- Job: frame and dust housing of a linear axis. 400 a year.
- Datum: y from the centre plane, h from the mounting face, x from the idler end. The end units' faces are 2,583 mm apart.
- Rail: 20 wide, 2,450 long, middle at x 1,335, seat at h 35; 41 M5 at 60 pitch, reaching 9 below the seat.
- Inside: a saddle 82 wide runs up to h 76. Its 54 wide neck leaves through the top.
- Belt: 30 wide, returns at h 17.9 to 23.5; its idler, 66 across, at x 41, h 50.
- Dust strip: 66 wide, held magnetically at h 100; the table passes at h 101.
- End units: M6 at y ±39, h 89 and y ±31.5, h 17.5; at the drive end two 4 mm dowels at y ±18, h 30.5.
- Outside: B8 slot nuts in sides and underside; switches on M3 square nuts at h 82.5.
- Greasing: through the far wall at x 2,299 and 2,521, h 70.5.
- Loads: 400 N down; 19.5 kN on an end unit in an emergency stop.

Nearly everything here is constant along x, and 400 bodies use about 1,030 m of section, so I extrude it in 6063 and machine only what must be true.

The deck is 9 mm thick over a 42 x 12 mm belt tunnel, which gives the M5 rail screws 9 mm of thread. A 3 mm high edge beside the seat sets the rail straight. Under the tunnel a closed chamber saves metal. Near its end the deck is cut open for the idler.

The opening is 58 mm, 2 mm clear of the neck on each side. Rebates 4 mm wide along it hold magnetic tape under the strip's edges.

The four screw ports are part of the section and are tapped 20 mm deep for the emergency load. The slots are extruded too. Pockets at the ends of the side slots, and near both ends of the lower ones, let the nuts in. Two 10 mm holes in the far wall admit the grease gun.

CAD program (CadQuery, mm):

```python
"""Body. x = 0 lies 12 mm outside its idler end, so every x here is 12 more than in the brief; z is the brief's h, and the far wall is at +y."""

import cadquery as cq

STROKE = 2150
LENGTH, WIDTH, HEIGHT = STROKE + 545, 100, 100
SIDE = WIDTH / 2
CAP_LENGTH, HOUSING_LENGTH = 12, 100
BODY_END = LENGTH - HOUSING_LENGTH
BODY_LENGTH = BODY_END - CAP_LENGTH
HOME_X = BODY_END - 173
MIDDLE_X = HOME_X - STROKE / 2
TIGHT = 0.01
DOWEL_D = 4
DOWEL_HOLE = 7
TOP_CHAMFER, BOTTOM_CHAMFER = 4, 3
OPENING = 58  # as extruded, 2 clear of the carriage's neck on each side; the top is skimmed with the rail's seat
WALL, LIP, ROOM_R, VOID_R = 4.5, 5, 1.2, 1.5
DECK_H, DECK_WIDTH = 35, 54
GUTTER_H, GUTTER_WIDTH = 26, 11
BANK_H, BANK_CHAMFER = 33.5, 3  # the wall behind and over the nut pockets
TUNNEL_WIDTH, TUNNEL_H = 42, (14, 26)  # belt return
CHAMBER_WIDTH, CHAMBER_H = 36, (3.5, 10.5)
UPPER_PORT, LOWER_PORT, PORT_D, PORT_BOSS, PORT_DEPTH = (39, 89), (31.5, 17.5), 5, 6, 20  # M6 screw ports
PORT_THREAD = 6
PORTS = [(s * y, h) for y, h in (UPPER_PORT, LOWER_PORT) for s in (-1, 1)]
MOUNT_SLOT = dict(mouth=8.2, lip=2.2, room=16.5, floor=9, taper=4)  # slot B8
SWITCH_SLOT = dict(mouth=3.4, lip=1.8, room=6, floor=4.6, taper=0.4)  # for DIN 562 M3 square nuts
MOUNT_SLOT_H, SWITCH_SLOT_H = 20, 82.5
SLOT_BACKING, LEDGE_H = 3, 77  # the wall behind and under the switch slot
UNDER_SLOT_Y = 30
UNDER_POCKET, UNDER_POCKET_IN = (25, 18), 40
UNDER_POCKETS = [(x, s * UNDER_SLOT_Y) for x in (CAP_LENGTH + UNDER_POCKET_IN, BODY_END - UNDER_POCKET_IN) for s in (-1, 1)]
NUT_POCKET, NUT_POCKET_R = 20, 2.5  # round corners
IDLER_POCKET_END, IDLER_POCKET_R = 94, 8
DATUM_WIDTH, DATUM_HEIGHT = 4, 3  # the edge that the rail lies against
TAPE_WIDTH, TAPE_THICK = 4, 1.5
END_DOWELS = [(y, 30.5) for y in (-18, 18)]
RAIL_WIDTH = 20
RAIL_LENGTH = 2450
RAIL_PITCH = 60
RAIL_HOLES = 41
RAIL_XS = [(k - (RAIL_HOLES - 1) / 2) * RAIL_PITCH for k in range(RAIL_HOLES)]
BLOCK_TOP = 30
BLOCK_PORT = 31
BLOCK_X = 80
SADDLE_THICK = 11
SADDLE_UNDER_H = DECK_H + BLOCK_TOP
SADDLE_MID_H = SADDLE_UNDER_H + SADDLE_THICK / 2
NIPPLE_XS = (-BLOCK_X - BLOCK_PORT, BLOCK_X + BLOCK_PORT)
PLUG_D = 10


def along_body(half):
    """A symmetric outline, given by its right half as (y, height), over the body's length."""
    points = half + [(-y, h) for y, h in reversed(half)]
    return cq.Workplane("YZ", origin=(CAP_LENGTH, 0, 0)).polyline(points).close().extrude(BODY_LENGTH)


def rounded_block(size, centre, edges, r):
    return cq.Workplane(origin=centre).box(*size).edges(edges).fillet(r)


def t_slot(y, h, across, mouth, lip, room, floor, taper):
    """A T-slot over the body's length, going in from its mouth at (y, h)."""
    half = [(mouth / 2, 0), (mouth / 2, lip), (room / 2, lip), (room / 2, floor - taper), (room / 2 - taper, floor)]
    plane = cq.Plane(origin=(CAP_LENGTH, y, h), xDir=across, normal=(1, 0, 0))
    return cq.Workplane(plane).polyline(half + [(-u, v) for u, v in reversed(half)]).close().extrude(BODY_LENGTH)


# The extruded section, as (y, height)
inner, (port_y, port_h) = SIDE - WALL, UPPER_PORT
gutter_out, slot_back = DECK_WIDTH / 2 + GUTTER_WIDTH, SIDE - SWITCH_SLOT["floor"] - SLOT_BACKING
outside = [(SIDE - BOTTOM_CHAMFER, 0), (SIDE, BOTTOM_CHAMFER), (SIDE, HEIGHT - TOP_CHAMFER), (SIDE - TOP_CHAMFER, HEIGHT)]
room = [(DECK_WIDTH / 2, DECK_H), (DECK_WIDTH / 2, GUTTER_H), (gutter_out, GUTTER_H),
        (gutter_out, BANK_H - BANK_CHAMFER), (gutter_out + BANK_CHAMFER, BANK_H), (inner, BANK_H),
        (inner, LEDGE_H), (slot_back, LEDGE_H), (slot_back, port_h - PORT_BOSS), (port_y - PORT_BOSS / 2, port_h - PORT_BOSS),
        (port_y - PORT_BOSS, port_h - PORT_BOSS / 2), (port_y - PORT_BOSS, HEIGHT - LIP), (OPENING / 2, HEIGHT - LIP),
        (OPENING / 2, HEIGHT - TAPE_THICK), (OPENING / 2 + TAPE_WIDTH, HEIGHT - TAPE_THICK), (OPENING / 2 + TAPE_WIDTH, HEIGHT)]
body = (
    along_body(outside)
    .cut(along_body(room))
    .edges("|X")
    .filter(lambda e: DECK_WIDTH / 2 <= round(abs(e.Center().y), 1) <= inner and GUTTER_H <= round(e.Center().z, 1) <= HEIGHT - LIP)
    .fillet(ROOM_R)
)
for width, (low, high) in ((TUNNEL_WIDTH, TUNNEL_H), (CHAMBER_WIDTH, CHAMBER_H)):
    centre = ((CAP_LENGTH + BODY_END) / 2, 0, (low + high) / 2)
    body = body.cut(rounded_block((BODY_LENGTH, width, high - low), centre, "|X", VOID_R))
body = body.cut(cq.Workplane("YZ", origin=(CAP_LENGTH, 0, 0)).pushPoints(PORTS).circle(PORT_D / 2).extrude(BODY_LENGTH))
for s in (-1, 1):
    body = (
        body.cut(t_slot(s * UNDER_SLOT_Y, 0, (0, 1, 0), **MOUNT_SLOT))
        .cut(t_slot(s * SIDE, MOUNT_SLOT_H, (0, 0, s), **MOUNT_SLOT))
        .cut(t_slot(s * SIDE, SWITCH_SLOT_H, (0, 0, s), **SWITCH_SLOT))
    )

# Pockets at both ends of the side slots let the slot nuts in.
depth = MOUNT_SLOT["floor"]
for s in (-1, 1):
    for x in (CAP_LENGTH, BODY_END):
        centre = (x, s * (SIDE - depth / 2), MOUNT_SLOT_H)
        body = body.cut(rounded_block((2 * NUT_POCKET, depth, NUT_POCKET), centre, "|Y", NUT_POCKET_R))
# The slots in the underside have theirs further in
for x, y in UNDER_POCKETS:
    body = body.cut(rounded_block((*UNDER_POCKET, depth), (x, y, depth / 2), "|Z", NUT_POCKET_R))

# The idler reaches down through the deck, and the datum edge ends with the rail
idler_centre = (0, 0, sum(TUNNEL_H) / 2 + DECK_H / 2)
body = body.cut(rounded_block((2 * IDLER_POCKET_END, TUNNEL_WIDTH, DECK_H), idler_centre, "|Z", IDLER_POCKET_R))
body = body.union(
    cq.Workplane(origin=(MIDDLE_X - RAIL_LENGTH / 2, RAIL_WIDTH / 2, DECK_H))
    .box(RAIL_LENGTH, DATUM_WIDTH, DATUM_HEIGHT, centered=False)
)

deck = DECK_H - TUNNEL_H[1]
body = body.cut(
    cq.Workplane(origin=(MIDDLE_X, 0, DECK_H)).pushPoints([(x, 0) for x in RAIL_XS]).circle(5 / 2).extrude(-deck)
)
for x, depth in ((CAP_LENGTH, PORT_DEPTH), (BODY_END, -PORT_DEPTH)):
    body = body.cut(cq.Workplane("YZ", origin=(x, 0, 0)).pushPoints(PORTS).circle(PORT_THREAD / 2).extrude(depth))

# Blind holes that end in the drill's point.
dowel_d = DOWEL_D - TIGHT
for y, h in END_DOWELS:
    body = body.cut(
        cq.Workplane("XY", origin=(BODY_END, y, h))
        .polyline([(0, 0), (0, dowel_d / 2), (-DOWEL_HOLE, dowel_d / 2), (-DOWEL_HOLE - 0.3 * dowel_d, 0)])
        .close()
        .revolve(360, (0, 0), (1, 0))
    )
body = body.cut(
    cq.Workplane("XZ", origin=(HOME_X, SIDE, SADDLE_MID_H))
    .pushPoints([(x, 0) for x in NIPPLE_XS])
    .circle(PLUG_D / 2)
    .extrude(WALL)
)

result = body
```
